- Job: the air-filled upper half of a bending actuator on the back of a finger. Pressure curls the finger, suction straightens it.
- Datum: top of the base at the rear end of the bending length; heights from that face.
- Base: 20 mm wide, bonded on. Its non-stretch layer lies 2.25 mm down; 60 mm of it is curved, 65° at rest. Two grooves at ±8.2 mm, 1.7 wide and 1.15 deep.
- Rear: an air nipple enters 9 mm behind the datum, 5.3 mm up; stem 2.6 mm, barb 3.3 mm, 5.5 mm long. A sealing block, 19 wide and 11.5 high, encloses the root.
- Front: a pocket holds the body from 4 to 13 mm past the bend, crown radius 9.5 mm, 7 mm up. Two thread legs, 6 mm apart, pass down 9.25 mm past the bend.
- Elastic ties cross behind the first chamber and near mid-length.
- Range 0 to 130°; 0.065 N m at 130° and 0.8 bar; suction 0.8 bar; proof 1.5 bar.
- Height: 15 mm at most. 200 a year.

One row of chambers has to push and pull. I cast ten of them in soft silicone, 18 mm wide and 11.5 mm high, with slots between. The walls facing the slots are 1.2 mm so that they flex; roof and sides are 1.6 mm. Under suction free walls would only cave in, so a bridge 11 mm wide ties their middles across each slot.

A channel of 3 × 2.5 mm along the bottom joins all chambers. The body is open underneath, so a core bar can form the chambers, while combs from both sides form the slots. Cast at the 65° curve, the slots are at least 1.1 mm wide, though they close to 0.5 mm when straight.

Two ridges, 1.4 mm wide and 1 mm deep, leave 0.15 mm for glue in the base's grooves. The rear bore is 2.2 mm, so the nipple stretches it and stays put. The nose is solid, with two 1.5 mm holes that lead the needle.

CAD program (build123d, mm):

```python
"""Finger chamber body. X runs to the fingertip, Z away from the finger.
The origin is on top of the base at mid-length (slot 5). The brief's datum is slot 0: 29.6 behind the origin, 8.6 lower and tilted by 32.5 degrees."""

import functools
import math
from collections import namedtuple
from build123d import *

CHAMBERS = 10
PITCH = 6  # along the limiting sheet
SLOT = 0.5  # width with the actuator straight
SLOT_FLOOR = 3
BRIDGE_W, BRIDGE_H, BRIDGE_EDGE = 11, 8.5, 2
BODY_W = 18
BODY_H = 11.5
BODY_EDGE = 1
THIN_WALL = 1.2  # the walls that face the slots and flex round the bridge
THICK_WALL = 1.6  # roof and sides
CHAMBER_EDGE = 0.8  # radius in the chambers' corners
CHANNEL_W, CHANNEL_H = 3, 2.5  # joins all chambers through the bridges
TROUGH_W, TROUGH_H = 4, 0.5  # in the base, under the channel: it stays dry and takes the glue that is squeezed out
RIDGE_W, RIDGE_H, RIDGE_LEAN = 1.4, 1, 15  # under the side walls: they lead the body into grooves of the base and key the glued seam
GLUE_GAP = 0.15  # round the ridges
ROOT_L = 9  # spigot and base end so far behind slot 0, inside the inlet block
ROOT_GAP = 0.5  # the block stands so far behind slot 0, and leaves room for the tie
SPIGOT_W, SPIGOT_H = 13, 9.5
INLET_L, INLET_W, INLET_H = 2.5, 5, 7.5  # the room that the nipple opens into
SEAT_L, SEAT_BORE = 4.5, 2.2  # the spigot's bore, which the nipple stretches
NOSE_L, NOSE_H, NOSE_R = 13, 7, 9.5  # solid end inside the fingertip pocket
RAMP_H = 10  # where the last chamber slopes down to the nose
BASE_W, BASE_T = 20, 4
GROOVE_R, GROOVE_PITCH = 1, 4.5
SHEET_W, SHEET_T, SHEET_DEPTH = 16, 0.5, 2  # strain-limiting cloth inside the base
SHEET_TAIL = 4  # stands out at both ends: the mould holds the sheet taut by its tails
REST_D, REST_GAUGE = 1.5, 10  # two dimples in each groove, left by the studs that carry the taut sheet round the mould's curve
NEUTRAL = SHEET_DEPTH + SHEET_T / 2  # the depth at which the actuator keeps its length
BLOCK_L = 17
BLOCK_W = 19
INLET_Z = 5.3
TAPE_W, TAPE_T = 10, 0.5  # black elastic tape, as it lies flat under the digit
TIE_W, TIE_T, TIE_TOP = 3, 1, 11  # the same, gathered on the actuator's flanks and on edge in the slot
KNOT_D, KNOT_END, KNOT_Z = 3.6, 4, -2  # reef knots on the base's flank, clear of skin and grip; they are tied afresh for each wearer, with the digit straight
GUIDE_W, GUIDE_T, GUIDE_HEM, GUIDE_PLAY, ROOT_TRAVEL = 6, 0.4, 3, 0.5, 13
GUIDE_TOP = TAPE_T + GUIDE_T - BASE_T
POCKET_FROM, POCKET_T = 4, 0.5
BAND_FROM, BAND_W, BAND_T = 5.5, 7.5, 0.5
BAND_DROP, BAND_FLAP = 6.5, 4  # it ends so far down the pocket's flanks and leaves the pulp free; on the thumb one end stands out
THREAD_W, THREAD_T, STITCH, STITCHES = 0.8, 0.4, 3.6, 5
TACK_W, TACK_HOLE = 6, 1.5  # between the legs of the stitch that goes down through nose, sheet and glove, and the cored holes that lead the needle
PAD_FROM, PAD_T, PAD_R = 4.5, 1.5, 3  # grip pad under the pulp, where the digit fills the pocket
Kind = namedtuple("Kind", "bend stall tip taper stall_end pad")
FINGER = Kind(6.5, 9.5, 25.5, (2, 0.5), 13, (13, 16))
THUMB = Kind(4, 12, 33, (1, 0.65), 9.5, (11.5, 20))
CLOTH = 1
UP = (Align.CENTER, Align.CENTER, Align.MIN)


def radius(kind):
    return PITCH / math.radians(kind.bend) + NEUTRAL


def station(kind, slot):
    """The frame on top of the base at that slot: 0 at the inlet block, CHAMBERS at the nose."""
    return Pos(0, 0, -radius(kind)) * Rot(0, (slot - CHAMBERS / 2) * kind.bend, 0) * Pos(0, 0, radius(kind))


def across(place, x=0):
    """The plane square to the actuator; its sketch has the width along X and the height along Y."""
    return Plane(place * Plane.YZ.offset(x).location)


def along(kind, section, before=0, after=0, first=0, last=CHAMBERS):
    """A section that follows the actuator from one slot to another, and runs on straight at both ends."""
    with BuildPart() as run:
        with BuildSketch(across(station(kind, first))):
            add(section)
        revolve(axis=Axis((0, 0, -radius(kind)), (0, 1, 0)), revolution_arc=(last - first) * kind.bend)
        for slot, length in ((first, -before), (last, after)):
            if length:
                with BuildSketch(across(station(kind, slot))):
                    add(section)
                extrude(amount=length)
    return run.part


def layer(width, low, high):
    with BuildSketch() as section:
        with Locations((0, (low + high) / 2)):
            Rectangle(width, high - low)
    return section.sketch


def bridge():
    with BuildSketch() as section:
        add(layer(BRIDGE_W, SLOT_FLOOR / 2, BRIDGE_H))
        fillet(section.vertices().group_by(Axis.Y)[-1], BRIDGE_EDGE)
    return section.sketch


def ridges(gap=0.0):
    with BuildSketch() as section:
        with GridLocations(BODY_W - THICK_WALL, 0, 2, 1):
            Trapezoid(RIDGE_W + 2 * gap, RIDGE_H + gap, 90 - RIDGE_LEAN, rotation=180, align=(Align.CENTER, Align.MIN))
    return section.sketch


def flank(kind):
    """Where the cloth runs straight from the stall up to the nose: the heights of their centres, and its lean in degrees."""
    top, bottom = NOSE_H - NOSE_R, -BASE_T - kind.stall
    return top, bottom, math.degrees(math.asin((kind.stall - NOSE_R) / (top - bottom)))


def girth(kind, grow=0.0, shrink=1.0):
    """The outline round nose and fingertip, which pocket and band follow."""
    top, bottom, lean = flank(kind)
    middle = (NOSE_H - BASE_T) / 2 - kind.stall
    with BuildSketch() as outline:
        with BuildLine():
            upper = CenterArc((0, middle + (top - middle) * shrink), (NOSE_R + grow) * shrink, lean, 180 - 2 * lean)
            lower = CenterArc((0, middle + (bottom - middle) * shrink), (kind.stall + grow) * shrink, 180 - lean, 180 + 2 * lean)
            Line(upper @ 1, lower @ 0)
            Line(lower @ 1, upper @ 0)
        make_face()
    return outline.sketch


def nose_part(kind, width, low, high, start=0):
    """That layer of the round-topped nose."""
    with BuildPart() as nose:
        with BuildSketch(across(station(kind, CHAMBERS), start)):
            with Locations((0, NOSE_H - 2 * NOSE_R)):
                SlotOverall(4 * NOSE_R, 2 * NOSE_R, rotation=90)
            add(layer(width, low, high), mode=Mode.INTERSECT)
        extrude(amount=NOSE_L - start)
    return nose.part


def needle_holes(kind):
    with BuildPart() as holes:
        with Locations(station(kind, CHAMBERS) * Pos(BAND_FROM + BAND_W / 2, 0, 0)):
            with GridLocations(0, TACK_W, 1, 2):
                Cylinder(TACK_HOLE / 2, 2 * BODY_H)
    return holes.part


def chamber_places(kind):
    return [station(kind, k + 0.5) for k in range(CHAMBERS)]


@functools.cache
def chamber_skin(kind):
    """The outside of the chamber body: a floor with two ridges, a row of blocks with bridges between them, the nose and the spigot."""
    with BuildPart() as block:
        with Locations((0, 0, SLOT_FLOOR / 2)):
            Box(PITCH - SLOT, BODY_W, BODY_H - SLOT_FLOOR / 2, align=UP)
        fillet(block.edges().filter_by(Axis.X).group_by(Axis.Z)[-1], BODY_EDGE)
    root = -SLOT / 2 - THIN_WALL  # of the ramp, inside the last chamber's wall
    with BuildPart() as skin:
        add(along(kind, layer(BODY_W, 0, SLOT_FLOOR), before=ROOT_GAP))
        add(along(kind, bridge(), before=ROOT_GAP, last=CHAMBERS - 0.5))
        add(along(kind, ridges()))
        with Locations(*chamber_places(kind)):
            add(block.part)
        add(nose_part(kind, BODY_W, 0, NOSE_H + 1))
        with BuildSketch(Plane(station(kind, CHAMBERS) * Plane.XZ.location)):
            Polygon((root, SLOT_FLOOR / 2), (POCKET_FROM, SLOT_FLOOR / 2), (POCKET_FROM, SLOT_FLOOR), (0, RAMP_H), (root, RAMP_H), align=None)
        extrude(amount=BODY_W / 2, both=True)
        with Locations(station(kind, 0) * Pos(-ROOT_L, 0, 0)):
            Box(ROOT_L - ROOT_GAP, SPIGOT_W, SPIGOT_H, align=(Align.MIN, Align.CENTER, Align.MIN))
    return skin.part


@functools.cache
def air_room(kind):
    """The chambers, the room at the inlet and the channel that joins them; they reach 1 under the body."""
    with BuildPart() as chamber:
        with Locations((0, 0, -1)):
            Box(PITCH - SLOT - 2 * THIN_WALL, BODY_W - 2 * THICK_WALL, BODY_H - THICK_WALL + 1, align=UP)
        fillet(chamber.edges() - chamber.edges().group_by(Axis.Z)[0], CHAMBER_EDGE)
    with BuildPart() as room:
        add(along(kind, layer(CHANNEL_W, -1, CHANNEL_H), before=ROOT_L - SEAT_L, last=CHAMBERS - 0.5))
        with Locations(*chamber_places(kind)):
            add(chamber.part)
        with Locations(station(kind, 0) * Pos(SEAT_L - ROOT_L, 0, -1)):
            Box(INLET_L, INLET_W, INLET_H + 1, align=(Align.MIN, Align.CENTER, Align.MIN))
    return room.part


def inlet_plane(x):
    """Square to the tube and centred on it, so far from slot 0."""
    return Plane.YZ.offset(x).shift_origin((x, 0, INLET_Z))


def nipple_seat(kind):
    with BuildPart() as seat:
        with Locations(station(kind, 0) * inlet_plane(-ROOT_L).location):
            Cylinder(SEAT_BORE / 2, SEAT_L, align=UP)
    return seat.part


def make_chamber_body(kind):
    """Open underneath."""
    with BuildPart() as body:
        add(chamber_skin(kind))
        add(air_room(kind), mode=Mode.SUBTRACT)
        add(needle_holes(kind), mode=Mode.SUBTRACT)
        add(nipple_seat(kind), mode=Mode.SUBTRACT)
    return body.part


@functools.cache
def make_limiting_sheet(kind):
    with BuildPart() as sheet:
        add(along(kind, layer(SHEET_W, -SHEET_DEPTH - SHEET_T, -SHEET_DEPTH), ROOT_L + SHEET_TAIL, NOSE_L + SHEET_TAIL))
    return sheet.part


def make_base(kind):
    """Cast round the limiting sheet. Above: grooves for the body's ridges, and the trough. Below: cross grooves that let it bend, and a track that straddles the guide ribbon."""
    step = GROOVE_PITCH / PITCH
    grooves = [station(kind, 0) * Pos(-GROOVE_PITCH, 0, 0), *[station(kind, (k + 0.75) * step) for k in range(int(CHAMBERS / step))]]
    with BuildPart() as base:
        add(along(kind, layer(BASE_W, -BASE_T, 0), before=ROOT_L))
        add(nose_part(kind, BASE_W, -BASE_T, 0))
        with Locations(*[place * Pos(0, 0, -BASE_T) for place in grooves]):
            Cylinder(GROOVE_R, 2 * BASE_W, rotation=(90, 0, 0), mode=Mode.SUBTRACT)
            with GridLocations(0, REST_GAUGE, 1, 2):
                Cylinder(REST_D / 2, BASE_T - NEUTRAL, align=UP, mode=Mode.SUBTRACT)
        add(along(kind, ridges(GLUE_GAP), before=GLUE_GAP, after=GLUE_GAP), mode=Mode.SUBTRACT)
        add(along(kind, layer(TROUGH_W, -TROUGH_H, 0), before=ROOT_L - SEAT_L, last=CHAMBERS - 0.5), mode=Mode.SUBTRACT)
        add(along(kind, layer(GUIDE_W + 2 * GUIDE_PLAY, -2 * BASE_T, GUIDE_TOP), before=BLOCK_L, last=CHAMBERS / 2), mode=Mode.SUBTRACT)
        add(needle_holes(kind), mode=Mode.SUBTRACT)
        add(make_limiting_sheet(kind), mode=Mode.SUBTRACT)
    return base.part


def dome(kind, grow):
    """The pocket's closed end, as sections that shrink toward the tip."""
    length = kind.tip + grow - NOSE_L
    steps = [math.sin(math.radians(a)) for a in (0, 12, 24, 36, 48, 60, 72, 82)]
    return [across(Location(), NOSE_L + u * length) * girth(kind, grow, (1 - u ** kind.taper[0]) ** kind.taper[1]) for u in steps]


@functools.cache
def pocket_skin(kind, grow):
    with BuildPart() as skin:
        loft(dome(kind, grow))
        with BuildSketch(across(Location(), POCKET_FROM)):
            add(girth(kind, grow))
        extrude(amount=NOSE_L - POCKET_FROM)
    return skin.part


def make_tip_pocket(kind):
    """A cloth cap over the fingertip and the actuator's nose. Its origin is the last slot."""
    with BuildPart() as pocket:
        add(pocket_skin(kind, POCKET_T))
        add(pocket_skin(kind, 0), mode=Mode.SUBTRACT)
    return pocket.part


def pad_outline(kind):
    """The grip pad seen from below, as a prism up to the middle of the pocket."""
    length, width = kind.pad
    with BuildPart() as prism:
        with BuildSketch(Plane.XY.offset((NOSE_H - BASE_T) / 2 - kind.stall)):
            with Locations((PAD_FROM + length / 2, 0)):
                RectangleRounded(length, width, PAD_R)
        extrude(amount=-2 * kind.stall)
    return prism.part


def make_grip_pad(kind):
    """Black silicone, cast onto the pocket's underside and into its knit. Its origin is the last slot."""
    with BuildPart() as pad:
        add(pocket_skin(kind, POCKET_T + PAD_T))
        add(pad_outline(kind), mode=Mode.INTERSECT)
        add(pocket_skin(kind, POCKET_T), mode=Mode.SUBTRACT)
    return pad.part


def band_way(kind):
    """The band's middle line: where it starts, its first direction, and its steps: a length, or a radius and an angle."""
    top, _, lean = flank(kind)
    over = NOSE_R + POCKET_T + BAND_T / 2
    start, toward, steps = Vector(over, -BAND_DROP), Vector(0, 1), [BAND_DROP, (over, 180 - 2 * lean), BAND_DROP]
    if kind == THUMB:
        fold = 1.5 * BAND_T
        start, toward, steps = start + Vector(fold + BAND_FLAP, -fold), Vector(-1, 0), [BAND_FLAP, (fold, -90), *steps]
    start, toward = start.rotate(Axis.Z, lean) + Vector(0, top), toward.rotate(Axis.Z, lean)
    return (start.X, start.Y), (toward.X, toward.Y), steps


def make_tip_band(kind):
    """White tape over the nose, sewn to the pocket down both flanks. Its origin is the last slot."""
    at, toward, steps = band_way(kind)
    with BuildPart() as band:
        with BuildSketch(across(Location(), BAND_FROM)):
            with BuildLine():
                for step in steps:
                    edge = JernArc(at, toward, *step) if isinstance(step, tuple) else PolarLine(at, step, direction=toward)
                    at, toward = edge @ 1, edge % 1
            trace(line_width=BAND_T)
        extrude(amount=BAND_W)
    return band.part


def make_stitching(kind):
    """One black thread in running stitch through band and pocket. One stitch goes on down through the solid nose, the limiting sheet and the glove, and anchors the actuator on the fingertip."""
    shown, hidden = NOSE_R + POCKET_T + BAND_T + THREAD_T / 2, NOSE_R - THREAD_T / 2
    step = STITCH / shown
    way = [((2 * k + 1 - STITCHES + u) * step, r) for k in range(STITCHES) for u, r in ((-0.6, hidden), (-0.5, shown), (-0.17, shown), (0.17, shown), (0.5, shown), (0.6, hidden))]
    top, bottom, _ = flank(kind)
    high, low = [z + math.sqrt(r ** 2 - (TACK_W / 2) ** 2) for z, r in ((top, hidden - THREAD_T), (bottom, kind.stall - CLOTH))]
    with BuildPart() as thread:
        with BuildSketch(across(Location(), BAND_FROM + (BAND_W - THREAD_W) / 2)):
            add(layer(TACK_W + THREAD_T, low - THREAD_T, high))
            add(layer(TACK_W - THREAD_T, low, high), mode=Mode.SUBTRACT)
            sides = [[((r + t) * math.sin(a), (r + t) * math.cos(a) + top) for a, r in way] for t in (-THREAD_T / 2, THREAD_T / 2)]
            Polygon(*sides[0], *sides[1][::-1], align=None)
        extrude(amount=THREAD_W)
    return thread.part


def both_sides(half):
    return [*half, *[(-u, v) for u, v in half[::-1]]]


def tie_saddle():
    """The top of a tie: over the bridge in a slot, down both flanks of the actuator, with its knot on one of them. It ends at the base's underside."""
    inside = [(BRIDGE_W / 2, BRIDGE_H), (BODY_W / 2, BRIDGE_H - SLOT_FLOOR), (BODY_W / 2, SLOT_FLOOR), (BASE_W / 2, 0), (BASE_W / 2, -BASE_T)]
    outside = [(BODY_W / 2 - TIE_T, TIE_TOP), (BODY_W / 2 + TIE_T, TIE_TOP - 2 * TIE_T), *[(y + TIE_T, z) for y, z in inside[2:]]]
    with BuildPart() as saddle:
        with BuildSketch(Plane.YZ):
            Polygon(*both_sides(outside[::-1]), align=None)
            Polygon(*both_sides(inside[::-1]), align=None, mode=Mode.SUBTRACT)
        extrude(amount=TIE_W / 2, both=True)
        with BuildSketch(Plane.XZ):
            Polygon(*both_sides([(TIE_W / 2, -BASE_T), (TIE_W / 2, SLOT_FLOOR), (TIE_T / 2, TIE_TOP)]), align=None)
        extrude(amount=BASE_W, both=True, mode=Mode.INTERSECT)
        with Locations(*[(way * (TIE_T + TIE_W) / 2, 0, -SHEET_DEPTH) for way in (-1, 1)]):
            Box(TIE_W, BLOCK_W, 2 * BODY_H, align=UP, mode=Mode.SUBTRACT)
        knot = Pos(0, -(BASE_W + KNOT_D) / 2 - TIE_T / 4, KNOT_Z) * Rot(120, 0, 0)
        with Locations(knot):
            Sphere(KNOT_D / 2)
        with Locations(knot * Rot(0, 25, 0), knot * Rot(0, -25, 0)):
            Box(TIE_T, 2 * TIE_T, KNOT_END, align=UP)
    return saddle.part


def make_tie(kind):
    """The middle tie, which draws the digit after the actuator: it spreads to the tape's full width round the digit. Its origin is its slot."""
    centre = -BASE_T - kind.stall
    with BuildPart() as tie:
        with BuildSketch(Plane.YZ):
            for flank_t, tape_t, mode in ((TIE_T, TAPE_T, Mode.ADD), (0, 0, Mode.SUBTRACT)):
                r = kind.stall + tape_t
                with BuildLine():
                    Polyline(*both_sides([(r, centre), (BASE_W / 2 + flank_t, -BASE_T)]))
                    ThreePointArc((r, centre), (0, centre - r), (-r, centre))
                make_face(mode=mode)
        extrude(amount=TAPE_W / 2, both=True)
        with BuildSketch(Plane.XZ):
            Polygon(*both_sides([(TAPE_W / 2, 3 * centre), (TAPE_W / 2, centre), (TIE_W / 2, -BASE_T)]), align=None)
        extrude(amount=BASE_W, both=True, mode=Mode.INTERSECT)
        add(tie_saddle())
    return tie.part


def make_guide(kind):
    """Smooth ribbon along the glove's back under the actuator's root, with both ends turned under and sewn down."""
    reach = ROOT_TRAVEL + TIE_W / 2 + GUIDE_HEM
    hem = layer(GUIDE_W, -BASE_T, GUIDE_TOP)
    with BuildPart() as guide:
        add(along(kind, layer(GUIDE_W, GUIDE_TOP - GUIDE_T, GUIDE_TOP), before=reach, last=reach / PITCH))
        add(along(kind, hem, first=(reach - GUIDE_HEM) / PITCH, last=reach / PITCH))
        with BuildSketch(across(station(kind, 0), -reach)):
            add(hem)
        extrude(amount=GUIDE_HEM)
    return guide.part


def make_stall(kind, first=0):
    """The glove's digit, from that slot to its round end."""
    with BuildSketch() as ring:
        with Locations((0, -BASE_T - kind.stall)):
            Circle(kind.stall)
            Circle(kind.stall - CLOTH, mode=Mode.SUBTRACT)
    with BuildPart() as stall:
        add(along(kind, ring.sketch, first=first))
        end = Plane(station(kind, CHAMBERS) * Pos(0, 0, -BASE_T - kind.stall))
        with BuildSketch(end):
            for r, mode in ((kind.stall, Mode.ADD), (kind.stall - CLOTH, Mode.SUBTRACT)):
                SlotCenterPoint((0, 0), (kind.stall_end, 0), 2 * r, mode=mode)
            Rectangle(kind.tip, kind.tip, align=(Align.MIN, Align.MIN), mode=Mode.INTERSECT)
        revolve(axis=Axis(end.origin, end.x_dir))
    return stall.part


body, base, sheet, stall, pocket, band, thread, tie, pad, guide = [{kind: make(kind) for kind in (THUMB, FINGER)} for make in (
    make_chamber_body, make_base, make_limiting_sheet, make_stall, make_tip_pocket, make_tip_band, make_stitching, make_tie, make_grip_pad, make_guide)]

result = body[FINGER]
```
